This bar joins the tops of two posts in a rack that hangs on threaded rods. Datum: midway between the posts (y), on their top faces (z).

- Posts: 40 mm square, at y ±135, each with M6 ports at x ±9.5.
- On the bar, above each post, a tie 12 mm thick stands on edge along x. The M6 screws that clamp the stack reach 31.5 mm below the ties and need at least 9 mm of thread in the posts.
- M10 rods hang at y ±174, and can be shifted 10 mm either way across. Their tips start at z 38; raising the rack by up to 170 mm brings them down past the bar.
- In an earthquake a post can put 108 N·m on the bar (191 N x 1135 mm / 2).
- Cleanroom; wiped with alcohol and water.
- 800 a year.

The bar has to space the posts and leave the rods free. It is 40 x 20 mm flat bar in 6061-T6, sawn to 340 mm, milled, drilled and anodised. Its width matches the posts.

Four 6.6 mm holes pass the clamping screws. With 20 mm of bar under the ties, 11.5 mm of each screw is left for the post's thread.

The bar runs 15 mm past each post, into the path of the rods, so both ends are forked. Without the forks the rods would meet the bar after 18 mm of lift, and 170 mm is asked for. Each fork is 15.9 mm wide, one pass of a 5/8 inch cutter, and 14 mm deep. A rod at the inner end of its travel still has 3 mm round it. The fork stops 1 mm outside the post, which keeps its full seat.

The weakest section under load is at the screw holes: 26.8 x 20² / 6 = 1790 mm³. There 108 N·m gives 60 MPa, against 240.

The part in build123d (millimetres):

```python
"""Head bar."""

from build123d import *

FRAME_T = 40
CLEAR = {4: 4.5, 5: 5.5, 6: 6.6}
SHELF_W = 310
POST_Y, POST_PORT = (SHELF_W - FRAME_T) / 2, 9.5
HEAD_L = 340
HEAD_T = 20
ROD_Y = 174
SHIFT_Y = 10
FORK_W = 15.9
ROD_PLACES = [(0, -ROD_Y), (0, ROD_Y)]
POST_SCREWS = [(x, y) for y in (-POST_Y, POST_Y) for x in (-POST_PORT, POST_PORT)]
UP = (Align.CENTER, Align.CENTER, Align.MIN)

with BuildPart() as bar:
    Box(FRAME_T, HEAD_L, HEAD_T, align=UP)
    with Locations(*POST_SCREWS):
        Hole(CLEAR[6] / 2)
    with BuildSketch(), Locations(*ROD_PLACES):
        SlotCenterToCenter(2 * SHIFT_Y, FORK_W, rotation=90)
    extrude(amount=HEAD_T, mode=Mode.SUBTRACT)

result = bar.part
```
